On a 60 x 30 mm receiver filter board of 1.6 mm FR4, the amplifier and filters for 902 to 928 MHz must be screened from a computer that runs a few centimetres away. Take the signal track as the x axis and the middle of the board's length as zero; the board reaches from y = −12 to 18: the track enters and leaves along y = 0 between coax jacks at x = ±25.5, a power connector sits at (−14, 13.5), and the fixing screws are at x = ±27. The screen has to connect to the ground copper all round without touching the track; 150 a year, inside a ventilated box.

The screen has to be soldered to ground, so I choose nickel silver, which takes solder without plating. At 150 a year a laser-cut cross with four folded walls needs no press tool.

The can is 40 x 16 mm and 5 high, in 0.3 mm sheet. That leaves 5.5 mm from each end to the middle of its jack, and 5.5 mm from the side to the middle of the power connector.

The walls stop short of each other at the corners so that they can be folded, which leaves slits under 1 mm wide and 5 mm high. A slit leaks by its longer side; the wave is 328 mm long, 65 times as much, so these leak very little. Each end wall has a notch 3 mm wide and 1 high at its middle, and the signal track passes beneath it. A plain 50 ohm track on this board would be about 3 mm wide and touch the wall. The track must therefore be 1.5 mm wide, with ground copper 0.25 mm away on both sides, which also gives 50 ohm; it then clears the notch by 0.75 mm a side.

The part in build123d (millimetres):

```python
"""Shield can. A lid with four folded walls."""

from build123d import *

UP = (Align.CENTER, Align.CENTER, Align.MIN)
CAN, CAN_T, CAN_BEND, CAN_NOTCH = (40, 16, 5), 0.3, 0.3, (3, 1)

length, width, high = CAN
outer = CAN_BEND + CAN_T
with BuildPart() as can:
    for plane, across, along in ((Plane.XZ, length, width), (Plane.YZ, width, length)):
        with BuildSketch(plane):
            RectangleRounded(across, 2 * high, outer)
            RectangleRounded(across - 2 * CAN_T, 2 * (high - CAN_T), CAN_BEND, mode=Mode.SUBTRACT)
            Rectangle(across, high, align=(Align.CENTER, Align.MAX), mode=Mode.SUBTRACT)
        extrude(amount=along / 2 - outer - CAN_T, both=True)
    Box(length, CAN_NOTCH[0], CAN_NOTCH[1], align=UP, mode=Mode.SUBTRACT)

result = can.part
```
